- Carries two outlets on a robot's elbow housing, where the operator connects his own tool wiring and air.
- Datum: the lower rear screw thread in the housing's flat seat. All four threads are M4, at (0, 0), (0, 86), (61, 36) and (99, 77), forward and up.
- A 17-pole round connector at (57, 67): 30 mm body, 38 mm square flange, four M3 screws on a 29 mm square. The housing is open 44 mm across behind it.
- An air union at (19, 33): M20 × 1 stud with a 24 mm nut behind. The housing is open 36 mm across there.
- A round motor seat of 105 mm radius is centred at (−115, −19); stay outside it.
- Plugs are pushed and pulled by hand. Dust and splashes, IP54.
- 400 a year.

Both outlets need a thin wall with round holes, which a casting gives badly and sheet gives at once. I use 3 mm DC01, laser-cut and painted. The holes are 30.6 and 20.6 mm, so connector and union drop in with 0.3 mm all round.

The connector's four M3 threads are tapped straight into the sheet. Three millimetres is six turns, enough for hand forces, and the connector needs no loose nuts behind it. The union is held by its own nut.

The outline covers both openings with at least 4 mm of land, room for a bead of liquid gasket. Liquid gasket also goes under the connector's flange and the union's outer hexagon, since the gaps round both lead into the housing. The lower front corner is cut away, since nothing sits there. One of the four screws stands between the outlets and that sloping edge, so the plate does not flex when a plug is pulled.

Connector and union can be mounted and wired before the plate goes on.

The model, in build123d:

```python
"""User plate. X is forward, Y out of the housing and Z up.

The origin lies on the axis of the round motor seat; the brief's datum, the lower rear thread at the housing's flat seat, is at (115, 34, 19).
"""

import math
from functools import cache
from typing import NamedTuple
from build123d import *

SHEET = 3
DRILL_POINT = 140
PITCH = {3: 0.5, 4: 0.7, 5: 0.8, 6: 1, 8: 1.25, 10: 1.5, 12: 1.75, 16: 2}
CLEARANCE = {3: 3.4, 4: 4.5, 5: 5.5, 6: 6.6, 8: 9, 10: 11, 12: 13.5}
CAP_HEAD = {3: (5.5, 2.5), 4: (7, 3), 5: (8.5, 4), 6: (10, 5), 8: (13, 6), 10: (16, 8), 12: (18, 10)}  # ISO 4762: head, key
COUNTERBORE = {3: 6.5, 4: 8, 5: 10, 6: 11, 8: 15, 10: 18, 12: 20}
CENTRE = ((0, 0),)


def spot(side, level, u=0, v=0):
    return Vector({"X": (level, u, v), "Y": (u, level, v), "Z": (u, v, level)}[side[-1]])


def sign(side):
    return -1 if side[0] == "-" else 1


def seat_plane(side, level, at=(0, 0)):
    """The plane at that level whose normal looks toward the side."""
    return Plane(spot(side, level, *at), x_dir=spot(side, 0, 1, 0), z_dir=spot(side, sign(side)))


def seated(side, level, at=(0, 0), turn=0):
    return seat_plane(side, level, at).location * Rot(0, 0, turn)


def polar(r, angle, centre=(0, 0)):
    return centre[0] + r * math.cos(math.radians(angle)), centre[1] + r * math.sin(math.radians(angle))


def bolt_circle(d, count, start=0, centre=(0, 0)):
    return [polar(d / 2, start + 360 * k / count, centre) for k in range(count)]


def grid(width, height, centre=(0, 0)):
    return [(centre[0] + a * width / 2, centre[1] + b * height / 2) for a, b in ((1, 1), (-1, 1), (-1, -1), (1, -1))]


def rounded(*corners):
    """The outline of an anticlockwise polygon (u, v, corner radius)."""
    circles = []
    for before, (u, v, r), after in zip(corners[-1:] + corners[:-1], corners, corners[1:] + corners[:1]):
        a, b = Vector(before[0] - u, before[1] - v).normalized(), Vector(after[0] - u, after[1] - v).normalized()
        turn = b.cross(a).Z
        centre = Vector(u, v) + (a + b) * (r / abs(turn))
        circles.append((centre.X, centre.Y, math.copysign(r, turn)))
    return circles


def inset(outline, by):
    return [(u, v, r - by) for u, v, r in outline]


def corner_arcs(outline):
    """Start, middle and end of the arc that the outline makes on each of its circles."""
    normals = []
    for (u, v, r), (u2, v2, r2) in zip(outline, outline[1:] + outline[:1]):
        normals.append(math.degrees(math.atan2(v2 - v, u2 - u) - math.acos((r - r2) / math.hypot(u2 - u, v2 - v))))
    arcs = []
    for (u, v, r), first, last in zip(outline, normals[-1:] + normals[:-1], normals):
        sweep = (last - first) % 360 if r > 0 else -((first - last) % 360)
        arcs.append([polar(r, first + sweep * t, (u, v)) for t in (0, 0.5, 1)])
    return arcs


def contour(side, level, outline):
    if len(outline) == 1:
        return Wire.make_circle(outline[0][2], seat_plane(side[-1], level, outline[0][:2]))
    arcs = [[spot(side, level, *p) for p in arc] for arc in corner_arcs(outline)]
    return Wire([edge for arc, after in zip(arcs, arcs[1:] + arcs[:1]) for edge in (Edge.make_three_point_arc(*arc), Edge.make_line(arc[2], after[0]))])


def pad(side, outline, start, end, draft=0, edge=0):
    """An outline extruded from start to end, narrowing by its draft, with the far edge rounded."""
    if draft:
        far = inset(outline, abs(end - start) * math.tan(math.radians(draft)))
        solid = Solid.make_loft([contour(side, start, outline), contour(side, end, far)], ruled=True)
    else:
        solid = Solid.extrude(Face(contour(side, start, outline)), spot(side, end - start))
    return solid.fillet(edge, edges_at(solid, side, end)) if edge else solid


def edges_at(shape, side, level):
    way = spot(side, 1)
    return [e for e in shape.edges() if all(abs((e @ t).dot(way) - level) < 1e-3 for t in (0, 0.4, 1))]


def turned(profile, side="Z", at=(0, 0)):
    """A profile (diameter, level), or (diameter, level, corner radius), revolved about the side's axis."""
    points = [spot(side, p[1], at[0] - p[0] / 2, at[1]) for p in profile]
    face = Face(Wire.make_polygon(points))
    for point, p in zip(points, profile):
        if len(p) > 2:
            face = face.fillet_2d(p[2], [face.vertices().sort_by_distance(point)[0]])
    return Solid.revolve(face, 360, Axis(spot(side, 0, *at), spot(side, 1)))


def hexagon(across_flats, start, end):
    corners = [(*p, start) for p in bolt_circle(across_flats / math.cos(math.pi / 6), 6)]
    return Solid.extrude(Face(Wire.make_polygon(corners)), (0, 0, end - start))


def chamfered(*corners):
    """A turned profile in which each corner (diameter, level, size) is broken at 45 degrees."""
    profile = []
    for before, corner, after in zip(corners[-1:] + corners[:-1], corners, corners[1:] + corners[:1]):
        if len(corner) == 2:
            profile.append(corner)
            continue
        d, z, size = corner
        for other in (before, after):
            way = Vector((other[0] - d) / 2, other[1] - z).normalized() * size
            profile.append((d + 2 * way.X, z + way.Y))
    return profile


def cut(*solids):
    add(list(solids), mode=Mode.SUBTRACT)


class Holes(NamedTuple):
    """Holes that are "drilled", "reamed", "flat" bottomed or "tapped" to that depth."""
    name: str
    side: str
    d: float
    mouth: float
    depth: float
    at: tuple = CENTRE
    kind: str = "drilled"
    through: float = 0  # depth of the drill under a tap or reamer, if not the usual one
    tip: float = DRILL_POINT
    fine: float = 0  # pitch, if not coarse

    pitch = property(lambda self: self.fine or PITCH[self.d])

    @property
    def drill(self):
        """Diameter and depth of the drilled hole."""
        if self.kind == "tapped":
            return round(self.d - self.pitch, 1), self.through or self.depth + 3 * self.pitch
        return (round(self.d - 0.2, 1), self.through or self.depth + 1) if self.kind == "reamed" else (self.d, self.depth)

    def cutters(self):
        core, deep = self.drill
        point = 0 if self.kind == "flat" else core / 2 / math.tan(math.radians(self.tip / 2))
        steps = dict.fromkeys([(0, 0), (self.d, 0), (self.d, self.depth), (core, self.depth), (core, deep), (0, deep + point)])
        return [turned([(d, self.mouth - sign(self.side) * z) for d, z in steps], self.side, p) for p in self.at]

    def threads(self):
        floor = self.mouth - sign(self.side) * self.depth
        return [{"male": False, "d": self.d, "pitch": self.pitch, "from": list(spot(self.side, self.mouth, *p)), "to": list(spot(self.side, floor, *p))} for p in self.at]


class Screws(NamedTuple):
    """A pattern of ISO 4762 screws put in from a side: the heads bear at one level, the thread begins at another."""
    size: int
    length: int
    side: str
    head: float
    face: float
    at: list

    standard = "ISO4762"

    def clear(self, name):
        return Holes(name, self.side, CLEARANCE[self.size], self.head, abs(self.head - self.face) + 1, self.at)

    def sunk(self, name, surface):
        return Holes(name, self.side, COUNTERBORE[self.size], surface, abs(surface - self.head), self.at, "flat")

    def tapped(self, name="screws", through=0):
        depth = math.ceil(self.length - abs(self.head - self.face) + 2 * PITCH[self.size])
        return Holes(name, self.side, self.size, self.face, depth, self.at, "tapped", through)

    def bores(self):
        """Clearance holes as outlines, for sheet."""
        return [[(*p, CLEARANCE[self.size] / 2)] for p in self.at]

    def on(self, link):
        return [link * seated(self.side, self.head, p) * make_cap_screw(self.size, self.length) for p in self.at]


def machine(features):
    """Cuts a list of features, one side at a time."""
    for side in dict.fromkeys(f.side for f in features):
        cut(*[solid for f in features if f.side == side for solid in f.cutters()])


def plate(side, level, outline, openings, thickness=SHEET):
    """A flat sheet that lies on the level and stands out toward the side."""
    with BuildPart() as sheet:
        add(pad(side, outline, level, level + sign(side) * thickness))
        cut(*[pad(side, opening, level - 2 * thickness, level + 2 * thickness) for opening in openings])
    return sheet.part


@cache
def make_cap_screw(size, length):
    head, key = CAP_HEAD[size]
    with BuildPart() as screw:
        add(turned(chamfered((0, -length), (size, -length), (size, 0), (head, 0), (head, size, size / 10), (0, size))))
        cut(hexagon(key, size / 2, size))
    return screw.part


USER_SOCKET_SIZE = 30
AIR_THREAD = 20
USER_SOCKET_SCREWS = Screws(3, 6, "+Z", 3, 0, grid(29, 29))


def sheet_threads(name, side, size, level, at, thickness=SHEET):
    return Holes(name, side, size, level, thickness + 1.5, at, "tapped")


USER_PLATE, USER_PLATE_FACE = rounded((108, 12, 8), (140, 12, 8), (226, 94, 8), (212, 112, 8), (108, 112, 8)), 34
USER_PLATE_SCREWS = Screws(4, 12, "+Y", USER_PLATE_FACE + SHEET, USER_PLATE_FACE, [(115, 19), (214, 96), (115, 105), (176, 55)])
ARM_SOCKET, AIR_OUTLET = (172, 86), (134, 52)
USER_PLATE_OPENINGS = [*USER_PLATE_SCREWS.bores(), [(*ARM_SOCKET, USER_SOCKET_SIZE / 2 + 0.3)], [(*AIR_OUTLET, AIR_THREAD / 2 + 0.3)]]
USER_PLATE_THREADS = [sheet_threads("user socket", "+Y", 3, USER_PLATE_FACE + SHEET, [(ARM_SOCKET[0] + u, ARM_SOCKET[1] + v) for u, v in USER_SOCKET_SCREWS.at])]

with BuildPart() as sheet:
    add(plate("+Y", USER_PLATE_FACE, USER_PLATE, USER_PLATE_OPENINGS))
    machine(USER_PLATE_THREADS)

result = sheet.part
```
